A robot vacuum cleaner sweeps with two side brushes, each driven through a small spur gearbox. We need the half that holds the motor and the gear pins; 200,000 a year.

Measure from the centre of the motor's face, with x toward the output and z into the box.
- Motor: boss 6.2 mm across and 1.9 high; M2.5 threads at y = ±11
- Two steel pins, 2 × 14 mm, at x = 13 and 26. Their gears are 20.1 mm across, with near faces at z = 2.3 and 5.3.
- Output gear at x = 41.6: 24.7 mm across, near face at z = 8.3, with a 5 mm tail reaching back to z = 4
- Cover: closes at z = 13. Its skirt laps the outside by 2 mm at 15.6 mm radius about the line of axes. Its 2.2 mm tapping screws stand at (−11.3, 0) and (19.5, ±12).

The output gives 0.03 N·m, and 0.15 when hair jams it. The gears run greased; dust must stay out.

The skirt fixes the outline, a round-ended box 31.2 mm wide, so the work is inside it. I mould it in PA6 with 1.75 mm walls and a 1.6 mm floor. The inside radius of 13.85 mm clears the output gear by over a millimetre.

The pins are pressed into 1.94 mm bores. The first gear sits so near the motor that its boss rises only 0.5 mm above the floor, so that bore runs right through. The second boss allows a bore 3.8 mm deep. Every boss stops 0.2 mm short of its gear, for end float.

The output's tail turns in a 5.16 mm bore, 4.5 mm long, in an 8.4 mm boss. This is a plain bearing moulded in place, cheaper than a fitted bush. Pin and tail bores have 0.3 mm chamfers, so parts find their way in.

The motor screws go in from inside, through 2.8 mm holes, before the gears. Three lugs on the wall take the cover's screws in 1.7 mm pilots.

CAD program (build123d, mm):

```python
"""Brush housing."""

from math import radians, tan
from build123d import *

THIN = 1.6  # inner pieces
DRAFT = 0.6  # degrees
LEAD = 0.3  # chamfer at the mouth of a bore
BIG_PILOT = 2.3
SMALL_PILOT = 1.7
SMALL_BOSS = 4.4
MOTOR_BOSS = 6.2
MOTOR_PITCH = 22
MOTOR_SCREWS = [(0, MOTOR_PITCH / 2), (0, -MOTOR_PITCH / 2)]
PRESS = 0.06  # interference of plastics on pins and pegs
FINE, FINE_PINION, FINE_WHEEL = 0.5, 13, 39
COARSE, COARSE_PINION, COARSE_WHEEL = 0.6, 12, 40
FINE_SPAN = FINE * (FINE_PINION + FINE_WHEEL) / 2
COARSE_SPAN = COARSE * (COARSE_PINION + COARSE_WHEEL) / 2
Z_GEAR = 2.3
GEAR_STEP = 3
END_FLOAT = 0.2
LAST_GEAR_L = 7.5
BRUSH_GEARS = 2
PIN_D = 2
PIN_BOSS = 4.6
TAIL_D = 5
TAIL_L = 4.3
RUN = 0.16
BOX_R = 15.6
BOX_WALL = 1.75


def slope(angle):
    return tan(radians(angle))


def outline(*corners):
    """A polygon; a corner's third number rounds it."""
    with BuildSketch() as sketch:
        Polygon(*[corner[:2] for corner in corners], align=None)
        for x, y, *radius in corners:
            if any(radius):
                fillet(sketch.vertices().sort_by_distance((x, y, 0))[0], radius[0])
    return sketch.sketch


def discs(d, *points):
    with BuildSketch() as sketch:
        with Locations(*(points or [(0, 0)])):
            Circle(d / 2)
    return sketch.sketch


def link(d, a, b):
    """A round-ended bar from a to b."""
    with BuildSketch() as sketch:
        SlotCenterPoint(((a[0] + b[0]) / 2, (a[1] + b[1]) / 2), b, d)
    return sketch.sketch


def prism(sketch, z0, z1, draft=0, on=Plane.XY):
    """The sketch, true to size at z0, extruded to z1. A positive draft narrows it on the way."""
    solids = []
    for face in [f for one in (sketch if isinstance(sketch, list) else [sketch]) for f in one.faces()]:
        solid = Solid.extrude(Pos(0, 0, z0) * face, (0, 0, z1 - z0))
        if draft:
            sides = [side for side in solid.faces() if abs(side.normal_at().Z) < 0.5]
            solid = solid.draft(sides, Plane((0, 0, z0), z_dir=(0, 0, z1 - z0)), draft)
        solids.append(on.location * solid)
    return Part(solids)


def turned(*corners):
    """An outline in (r, z), revolved about z."""
    return Solid.revolve((Plane.XZ * outline(*corners)).face(), 360, Axis.Z)


def attach(shape, pair=False, mode=Mode.ADD):
    """Adds a feature to the piece in hand; pair: on the left as well."""
    solids = [s for one in (shape if isinstance(shape, list) else [shape]) for s in one.solids()]
    add(solids + [s.mirror(Plane.YZ) for s in solids if pair], mode=mode)


def remove(shape, pair=False):
    attach(shape, pair, Mode.SUBTRACT)


def pad(sketch, z0, z1, draft=0, on=Plane.XY, pair=False):
    attach(prism(sketch, z0, z1, draft, on), pair)


def pocket(sketch, z0, z1, draft=0, on=Plane.XY, pair=False):
    remove(prism(sketch, z0, z1, draft, on), pair)


def pilots(points, mouth, end, big=False):
    """Holes for tapping screws, with their lead-ins."""
    r, lead = (BIG_PILOT if big else SMALL_PILOT) / 2, 0.4 if end > mouth else -0.4
    hole = turned((0, mouth), (r + 0.3, mouth), (r, mouth + lead), (r - abs(end - mouth) * slope(DRAFT), end), (0, end))
    remove([Pos(*at) * hole for at in points])


def lead_in(d, points, mouth, way, size=LEAD, on=Plane.XY):
    """Chamfers the mouths of bores, which run that way (1 or -1) from that height."""
    cone = turned((0, mouth), (d / 2 + size, mouth), (d / 2 - size, mouth + 2 * way * size), (0, mouth + 2 * way * size))
    remove([on.location * Pos(*at) * cone for at in points])


def output_x(gears):
    return gears * FINE_SPAN + COARSE_SPAN


def gear_z(k):
    """The near face of gear k, from 0; the output follows the last two-step gear."""
    return Z_GEAR + k * GEAR_STEP


def cover_z(gears):
    return gear_z(gears - 1) + LAST_GEAR_L + END_FLOAT


def pin_z(k):
    return max(0, gear_z(k) - 4)


def box_screws(gears):
    x = (gears - 0.5) * FINE_SPAN
    return [(-11.3, 0), (x, 12), (x, -12)]


def box_outline(gears, r):
    return link(2 * r, (0, 0), (output_x(gears), 0))


gears = BRUSH_GEARS

top, x_out, inner = cover_z(gears), output_x(gears), BOX_R - BOX_WALL
with BuildPart() as housing:
    pad(box_outline(gears, BOX_R), 0, top, DRAFT)
    room = prism(box_outline(gears, inner), top, THIN, DRAFT)
    lugs = [link(SMALL_BOSS, (x, y), (x if y else x - 4, y * 1.3)) for x, y in box_screws(gears)]
    remove(room - prism(lugs, top, THIN, -DRAFT))
    pilots(box_screws(gears), top, THIN + 1)
    for k in range(gears):
        at = ((k + 1) * FINE_SPAN, 0)
        pad(discs(PIN_BOSS - 0.2, at), gear_z(k) - END_FLOAT, THIN, -DRAFT)
        pocket(discs(PIN_D - PRESS, at), gear_z(k), pin_z(k))
        lead_in(PIN_D - PRESS, [at], gear_z(k) - END_FLOAT, -1)
    pad(discs(TAIL_D + 3.4, (x_out, 0)), gear_z(gears) - END_FLOAT, THIN, -DRAFT)
    pocket(discs(TAIL_D + RUN, (x_out, 0)), gear_z(gears), gear_z(gears) - TAIL_L - 0.4)
    pocket(discs(TAIL_D - 0.4, (x_out, 0)), gear_z(gears) - TAIL_L, THIN, 1)
    lead_in(TAIL_D + RUN, [(x_out, 0)], gear_z(gears) - END_FLOAT, -1)
    pocket([discs(MOTOR_BOSS + 0.1), discs(2.8, *MOTOR_SCREWS)], 0, THIN)
    lead_in(MOTOR_BOSS + 0.1, [(0, 0)], 0, 1)

result = housing.part
```
